End cap for a ball carriage: it forms the outer wall where 4 mm balls turn from the loaded rows into the return bores. Origin: middle of the inner guide's face, on which it sits.

Rows are at ±21 mm, bores at ±10 mm. The guide has collars of 5.2 mm, 1.5 mm long, round M3 screws at ±3.5 mm, and half-round islands, 4 mm radius and 4.2 mm thick, at ±15.5 mm. A 0.8 mm wire keeps the balls in each row; its centre line follows the turn at 8 mm radius for 120°, then runs 3 mm straight, and must be held.

The cap also carries, on each side, a 3 mm felt and a 1.5 mm rubber wiper, both 4 mm wide, that reach into the base's ball groove (a gothic arch with flanks of 2.1 mm radius, which touch the balls 2 mm from the row's centre line). A flat plate closes it. Room: 43 mm between the base's rails, whose grooves may be entered, 10 mm high, 15 mm long. Balls run at 125 mm/s. 3,000 a year.

So many small pockets in one piece call for moulding, and acetal lets the balls slide. The core forms the turns and wire slots, the cavity the felt pockets, so everything draws along the travel.

The block is 41.6 x 8 mm and 14 mm long. The length adds up: the wire slots reach 8.5 mm deep, 1.4 mm of wall follows, and the pockets take 4.1 mm. Felt and wiper together measure 4.5 mm, so the plate pinches them by 0.4 mm.

The ball channel is 4.4 mm wide on a 5.5 mm radius. A ball leaving the base's groove needs a wall behind it at once, so a tongue of 1.75 mm radius reaches into each groove, with at least 0.25 mm clearance. On it the wall of the turn runs out to a thin lip behind the wire.

Sockets of 5.3 mm fit over the collars and line up both halves of the turns.

CAD program (build123d, mm):

```python
"""Return cap. The outer wall of both turns, with a slot for each wire and a pocket for each felt and wiper."""

from build123d import *

SIDES = (-1, 1)
CLEAR = {3: 3.4, 4: 4.5, 5: 5.5}
BALL_D = 4  # picked in steps of 0.002 for a preload of 0.002 across each pair of flanks
BALL_Y = 21
RETURN_Y, RETURN_D = 10, 4.4
TURN_R = (BALL_Y - RETURN_Y) / 2
TURN_Y = RETURN_Y + TURN_R
CAP_L, CAP_H, CAP_Y = 14, 8, 20.8
CAP_SCREW_Y, COLLAR_D, COLLAR_L = 3.5, 5.2, 1.5
SCOOP_X, SCOOP_R = 3.2, 1.75  # a tongue in the base's groove, on which the turn's wall runs out to a thin lip behind the wire
PEG_PLAY = 0.2  # half of it is the collars' play in their sockets, on the diameter
WIRE_D, WIRE_PLAY, WIRE_WRAP, WIRE_TAIL = 0.8, 0.1, 120, 3
WIRE_R = TURN_R + BALL_D / 2 + WIRE_PLAY + WIRE_D / 2
FELT_T = 3
WIPER_T = 1.5
FELT_Y = 8
FELT_W = 4
FELT_X, FELT_PINCH = CAP_L - FELT_T - WIPER_T, 0.4
CAP_HOLES = [(s * CAP_SCREW_Y, 0) for s in SIDES]
DRAFT = 1
DOWN = (Align.CENTER, Align.CENTER, Align.MAX)


def x_face(x, way, z=0):
    """The plane at x that looks along way; its own axes are across and up."""
    return Plane((x, 0, z), x_dir=(0, way, 0), z_dir=(way, 0, 0))


def on(plane, points):
    return Locations(*[plane.location * Location(p) for p in points])


def hole(d, depth, lead_in=0):
    Cylinder(d / 2, depth, align=DOWN, mode=Mode.SUBTRACT)
    if lead_in:
        Cone(d / 2, d / 2 + lead_in, lead_in, align=DOWN, mode=Mode.SUBTRACT)


def turn_channel(side):
    """Cuts the balls' way round the turn on that side; x = 0 is the turn's middle."""
    with BuildSketch(Plane.YZ, mode=Mode.PRIVATE) as section:
        with Locations((side * RETURN_Y, 0)):
            Circle(RETURN_D / 2)
    revolve(section.sketch, Axis((0, side * TURN_Y, 0), (0, 0, side)), 180, mode=Mode.SUBTRACT)


def return_cap_blank():
    """The cap's block, and the two tongues that reach into the base's grooves."""
    with BuildPart() as part:
        with BuildSketch(Plane.YZ):
            Rectangle(2 * CAP_Y, CAP_H)
        extrude(amount=CAP_L, taper=DRAFT / 2)
        with BuildSketch(Plane.YZ.offset(SCOOP_X)):
            with GridLocations(2 * BALL_Y, 0, 2, 1):
                Circle(SCOOP_R)
        extrude(amount=FELT_X + FELT_PINCH - SCOOP_X, taper=DRAFT)
    return part.part


blank = return_cap_blank()
outer = WIRE_R + WIRE_D / 2 + WIRE_PLAY
with BuildPart() as part:
    add(blank)
    for s in SIDES:
        turn_channel(s)
        with Locations((0, s * TURN_Y, 0)):
            Cylinder(TURN_R, RETURN_D, mode=Mode.SUBTRACT)
        with BuildSketch():
            with BuildLine():
                arc = JernArc((0, s * (TURN_Y + outer)), (1, 0), outer, -s * WIRE_WRAP)
                end = arc @ 1 + (arc % 1) * (WIRE_TAIL + 0.3)
                Polyline(arc @ 1, end, (0, end.Y), arc @ 0)
            make_face()
        extrude(amount=WIRE_D / 2 + WIRE_PLAY, both=True, mode=Mode.SUBTRACT)
        with BuildSketch(x_face(FELT_X + FELT_PINCH, 1)):
            with Locations((s * (FELT_Y + CAP_Y / 2), 0)):
                Rectangle(CAP_Y, FELT_W)
        extrude(amount=CAP_L, taper=-DRAFT / 2, mode=Mode.SUBTRACT)
    with on(x_face(0, -1), CAP_HOLES):
        Cone(CLEAR[3] / 2, CLEAR[3] / 2 + 0.15, CAP_L, align=DOWN, mode=Mode.SUBTRACT)
        hole(COLLAR_D + PEG_PLAY / 2, COLLAR_L + 0.2)

result = part.part
```
